This single-use plate holds 96 liquid samples of 1.6 mL, which freeze at -80 °C under a film stuck on top; it also meets ethanol, DMSO, dilute bleach and a 121 °C autoclave, and 500,000 are needed a year. Measured from the footprint's centre on the bench, robot nests take a 127.76 x 85.48 mm outline with a flange 2.41 mm high and at least 1.27 mm wide, pipettes come down at x = ±4.5 to ±49.5 mm and y = ±4.5 to ±31.5 mm in 9 mm steps, the wells' undersides stay 1 mm up, and racks allow 35 mm of height. A heat sealer presses the top with 1.5 kN while its tray supports the wells, a centrifuge spins the full plate at 4,000 x g on a 2 mm rubber pad under the wells, and open plates must stack with no more than 1 mm of shift.

Ice from 1.6 mL fills 1.74 mL, so the 9 mm cells have to be used well. Square wells with shared walls, 8.3 mm at the mouth and 29.6 mm deep, hold 1.76 mL in a 31.6 mm plate. Round bottoms bring the last drop under the tip.

Polypropylene stands the autoclave and the solvents, and the volume pays for an injection mould. Everything draws straight: 0.5° inside, 1.5° on the skirt's outer face. Dividers are 0.7 mm at the top, where they form a flat land for the film, 0.8 mm above the deck.

The block is smaller than the footprint, so a 1 mm deck, 20 ribs and a skirt carry it out to the flange. A groove cores the flange from below. A recess 1 mm deep under the skirt drops over the next plate's deck with 0.25 mm of play a side. Four gate pads sit under the flange, away from wells and land, with sunk dimples that keep their marks off the bench.

The part in build123d (millimetres):

```python
"""Plate."""

from math import cos, radians, sin, tan
from build123d import *

LENGTH, WIDTH, CORNER_R = 127.76, 85.48, 3.18  # ANSI/SLAS 1 footprint
FLANGE_H, FLANGE_W = 2.41, 2  # ANSI/SLAS 3 short flange
COLUMNS, ROWS, PITCH = 12, 8, 9  # ANSI/SLAS 4, centred on the footprint
HEIGHT = 31.6
WALL = 1  # deck, rim, domes and the top of the skirt (the funnels have 0.8)
SKIRT_DRAFT, INNER_DRAFT = 1.5, 0.5  # degrees a side: the skirt grows to 1.5 at its foot
SOLE = 2.5  # the flange's underside reaches in under the skirt, which stands on it
LIP, GROOVE_W, GROOVE_H, GROOVE_DRAFT = 0.7, 1, 1.2, 5  # cores the flange out from below
RECESS_H = 1
SKIRT_R, EDGE_R = 1.2, 0.3
SKIRT_INNER_R = 0.8
KEY, KEY_Z = 5.5, 19  # cut corner at H1, and its ledge
RIM_H, PAD_D, PAD_BLEND = 0.8, 3, 0.5  # raised sealing land and its corner pads
MOUTH, MOUTH_R = 8.3, 0.6
DOME_R = 4.3  # outside of a U bottom
DOME_Z = 1  # its lowest point, ANSI/SLAS 2 clearance; in a stack it hangs free in the mouth beneath
DOME_ARC = 86  # degrees from its pole to the funnel
FUNNEL = 36  # half angle of the cone that leads from the square into the dome
BLEND_R = 2  # between funnel and dome inside a well
RIB_PITCH, SIDE_RIBS, END_RIBS = 2 * PITCH, 6, 4
RIB = 1.5
RIB_Z, RIB_CORNER_R = 8.5, 0.6  # lower edge, and its blend into the foot
RIB_ROOT_R = 0.25
FOOT, FOOT_TAPER = 1, 6  # each rib runs on down the skirt and keeps it from folding
END_MARK_D, SIDE_MARK_D, MARK_DEPTH = 3, 2.4, 0.1  # ejector marks over the ribs
GATE_PITCH = 3 * RIB_PITCH  # two valve gates under each long flange, in line with a rib
GATE_PAD = 3  # length over which the groove is bridged at a gate
DIMPLE_D = 1.9
DECK_Z = HEIGHT - RIM_H
SKIRT_L, SKIRT_W = LENGTH - 2 * FLANGE_W, WIDTH - 2 * FLANGE_W
LEAN = (DECK_Z - RECESS_H) * tan(radians(SKIRT_DRAFT))
DECK_L, DECK_W = SKIRT_L - 2 * LEAN, SKIRT_W - 2 * LEAN
BLOCK_L = (COLUMNS - 1) * PITCH + MOUTH + 2 * WALL
BLOCK_W = (ROWS - 1) * PITCH + MOUTH + 2 * WALL
GATES = GridLocations(GATE_PITCH, WIDTH - SOLE, 2, 2).locations


def hanging(length, width, top, bottom, taper, radius=0):
    """A rectangular prism that has its size at the top and narrows toward the bottom."""
    with BuildPart() as prism:
        with BuildSketch(Plane.XY.offset(top)):
            Rectangle(length, width)
        extrude(amount=bottom - top)
        draft(prism.faces().filter_by(Axis.Z, reverse=True), Plane.XY.offset(top), -taper)
        if radius:
            fillet(prism.edges().filter_by(Plane.XY, reverse=True), radius)
    return prism.part


def skirt(inset, radius, taper):
    """The solid within the skirt's outer face, or at inset = WALL within its inner face."""
    key_depth = KEY * cos(radians(45)) + inset
    key = hanging(2 * key_depth, 4 * KEY, DECK_Z, KEY_Z - inset, SKIRT_DRAFT)
    height = DECK_Z - inset - RECESS_H
    spread = height * tan(radians(taper)) - inset
    with BuildPart() as body:
        with BuildSketch(Plane.XY.offset(RECESS_H)):
            RectangleRounded(DECK_L + 2 * spread, DECK_W + 2 * spread, radius)
        extrude(amount=height, taper=taper)
        with Locations((-DECK_L / 2, -DECK_W / 2)):
            add(key, rotation=(0, 0, 45), mode=Mode.SUBTRACT)
        key_edges = body.edges().filter_by(lambda edge: KEY_Z < edge.center().Z < DECK_Z - 2 * WALL)
        fillet(key_edges, radius)
    return body.part


def footprint(inset):
    """The flange's outline, set in all round."""
    with BuildSketch() as outline:
        RectangleRounded(LENGTH - 2 * inset, WIDTH - 2 * inset, CORNER_R - inset)
    return outline.sketch


def hollow():
    """The room under the deck, between the ribs, and the stacking recess."""
    rib = hanging(RIB, LENGTH, DECK_Z - WALL, RECESS_H, INNER_DRAFT)
    with BuildPart() as room:
        add(skirt(WALL, SKIRT_INNER_R, INNER_DRAFT))
        inside = room.part.bounding_box().size
        with GridLocations(RIB_PITCH, 0, SIDE_RIBS, 1):
            add(rib, mode=Mode.SUBTRACT)
        with GridLocations(0, RIB_PITCH, 1, END_RIBS):
            add(rib, rotation=(0, 0, 90), mode=Mode.SUBTRACT)
        with BuildPart() as between_feet:
            with BuildSketch(Plane.XY.offset(RECESS_H)):
                Rectangle(inside.X - 2 * FOOT, inside.Y - 2 * FOOT)
            extrude(amount=RIB_Z - RECESS_H, taper=FOOT_TAPER)
            fillet(between_feet.edges().group_by(Axis.Z)[-1], RIB_CORNER_R)
        with BuildPart() as recess:
            extrude(footprint(SOLE), amount=RECESS_H, taper=SKIRT_DRAFT)
            fillet(recess.edges().group_by(Axis.Z)[-1], EDGE_R)
    return room.part


def groove():
    """The channel in the flange's underside, between its two lips and bridged by the four gate pads."""
    with BuildPart() as channel:
        extrude(footprint(LIP), amount=GROOVE_H, taper=GROOVE_DRAFT)
        extrude(footprint(LIP + GROOVE_W), amount=GROOVE_H, taper=-GROOVE_DRAFT, mode=Mode.SUBTRACT)
        fillet(channel.edges().group_by(Axis.Z)[-1], EDGE_R)
        with BuildSketch(), Locations(GATES):
            Rectangle(GATE_PAD, SOLE)
        extrude(amount=GROOVE_H, taper=-GROOVE_DRAFT, mode=Mode.SUBTRACT)
    return channel.part


def u_bottom(inset):
    """A dome and its funnel, revolved: the outside of a well, or at inset = WALL its inside."""
    radius, centre, reach = DOME_R - inset, DOME_Z + DOME_R, 0.8 * PITCH
    pole = (0, centre - radius)
    neck = (radius * sin(radians(DOME_ARC)), centre - radius * cos(radians(DOME_ARC)))
    brim = (reach, neck[1] + (reach - neck[0]) / tan(radians(FUNNEL)))
    with BuildPart() as cup:
        with BuildSketch(Plane.XZ) as profile:
            with BuildLine():
                RadiusArc(pole, neck, -radius)
                Polyline(neck, brim, (reach, HEIGHT), (0, HEIGHT), pole)
            make_face()
            if inset:
                fillet(profile.vertices().sort_by(Axis.Y)[1], BLEND_R)
        revolve(axis=Axis.Z)
    return cup.part


def well():
    """The room in one well: 1.76 mL to the brim, so that 1.6 mL may freeze under a film."""
    with BuildPart() as room:
        add(hanging(MOUTH, MOUTH, HEIGHT, DOME_Z, INNER_DRAFT, MOUTH_R))
        add(u_bottom(WALL), mode=Mode.INTERSECT)
    return room.part


def block():
    """The solid block of wells under the deck, with its 96 domes."""
    outline = hanging(BLOCK_L, BLOCK_W, DECK_Z - WALL, 0, INNER_DRAFT, MOUTH_R + WALL)
    with BuildPart() as body:
        with GridLocations(PITCH, PITCH, COLUMNS, ROWS):
            add(u_bottom(0))
        add(outline, mode=Mode.INTERSECT)
    return body.part


def is_rib_root(edge):
    """The tall edges away from the corners, where a rib meets the skirt or the block."""
    middle = edge.center()
    on_a_side = abs(middle.X) < (BLOCK_L - PITCH) / 2 or abs(middle.Y) < (BLOCK_W - PITCH) / 2
    return on_a_side and edge.bounding_box().size.Z > HEIGHT / 2


with BuildPart() as plate:
    # Flange, skirt and deck
    extrude(footprint(0), amount=FLANGE_H, taper=SKIRT_DRAFT)
    fillet(plate.edges().group_by(Axis.Z)[-1], EDGE_R)
    add(skirt(0, SKIRT_R, SKIRT_DRAFT))
    fillet(plate.edges().group_by(Axis.Z)[-1], EDGE_R)
    flange_top = plate.faces().filter_by(Plane.XY).sort_by(Axis.Z)[1]
    fillet(flange_top.inner_wires()[0].edges(), EDGE_R)
    add(hollow(), mode=Mode.SUBTRACT)
    add(groove(), mode=Mode.SUBTRACT)

    # Dimples in the gate pads
    with BuildSketch(), Locations(GATES):
        Circle(DIMPLE_D / 2)
    extrude(amount=MARK_DEPTH, mode=Mode.SUBTRACT)

    # Sealing land with its corner pads
    with BuildSketch(Plane.XY.offset(DECK_Z)) as land:
        Rectangle(BLOCK_L, BLOCK_W)
        with GridLocations(BLOCK_L, BLOCK_W, 2, 2):
            Circle(PAD_D / 2)
        fillet(land.vertices().sort_by_distance((0, 0))[:8], PAD_BLEND)
    extrude(amount=RIM_H, taper=SKIRT_DRAFT)

    # Ejector marks, midway across the deck
    with BuildSketch(Plane.XY.offset(DECK_Z)):
        with GridLocations((BLOCK_L + DECK_L) / 2, RIB_PITCH, 2, END_RIBS):
            Circle(END_MARK_D / 2)
        with GridLocations(RIB_PITCH, (BLOCK_W + DECK_W) / 2, SIDE_RIBS, 2):
            Circle(SIDE_MARK_D / 2)
    extrude(amount=-MARK_DEPTH, mode=Mode.SUBTRACT)

    # Block, tied to the skirt by the ribs, and its wells
    add(block())
    fillet(plate.edges().filter_by(is_rib_root), RIB_ROOT_R)
    with GridLocations(PITCH, PITCH, COLUMNS, ROWS):
        add(well(), mode=Mode.SUBTRACT)

result = plate.part
```
